A 4.5 m mast stands on a welded robot chassis, and we need the seat under the front of each of its two feet. The foot covers an area 116 mm across by 31 mm. Two M12 screws come down through it, 82 mm apart on the middle line, with a 10 mm locating pin halfway between them. From the pin, the supporting web is 12 mm thick, centred 18 mm inboard, and a 6 mm stay reaches 60 mm outwards from the web's outer face, flush with the seat's rear edge. Directly behind the seat, 15.5 mm from the pin, the web steps up by 17 mm, and the foot must clear that step. Loads reach 5 kN up or down. The mast has to stand plumb although welding pulls the chassis about. Yearly need: 1,000.

Plumbness decides this part. An error of 0.1 mm between front and rear seats, about 190 mm apart, becomes 2.4 mm at the mast's top. No weldment holds that, so the seat starts as 20 mm plate, is welded on, and is then faced to 19 mm in one cut with the chassis's other mast seats.

The blank is laser cut from S235, 116 x 31 mm, to match the foot. At 19 mm it stands 2 mm above the web's step, so the foot touches only machined faces.

Both M12 threads run right through, which gives the screws about 1.5 diameters of engagement in mild steel. The 10 mm hole between them holds the pin by a press fit. The pin takes the foot's position, and the screws only clamp. The faced top, the threads and the pin's hole are masked when the frame is coated.

The part in FreeCAD (millimetres):

```python
"""Front pad."""

import FreeCAD as App
import Part
from FreeCAD import Vector

SIDES = (1, -1)
PAD_X = (234, 350)
PAD_T = 19
FRONT_PAD_Y = (5, 36)
PAD_MIDDLE = sum(PAD_X) / 2
FOOT_BOLT_X, FOOT_BOLT_Y, FOOT_DOWEL = [PAD_MIDDLE + s * 41 for s in SIDES], (20.5, 235), (10, 30)  # ISO 2338


def holes(d, points):
    """Round holes through the pad."""
    return [Part.makeCylinder(d / 2, PAD_T, Vector(x, y, 0)) for x, y in points]


def mast_pad(ends, y, dowelled=False):
    """From its underside, about its own middle in x; y runs to the rear, and the screws and the pin stand at the given y, here 20.5."""
    pad = Part.makeBox(PAD_X[1] - PAD_X[0], ends[1] - ends[0], PAD_T, Vector(PAD_X[0] - PAD_MIDDLE, ends[0], 0))
    tools = holes(12, [(x - PAD_MIDDLE, y) for x in FOOT_BOLT_X])
    if dowelled:
        tools += holes(FOOT_DOWEL[0], [(0, y)])
    return pad.cut(tools)


def make_front_pad():
    return mast_pad(FRONT_PAD_Y, FOOT_BOLT_Y[0], True)


result = make_front_pad()
Part.show(result)
```
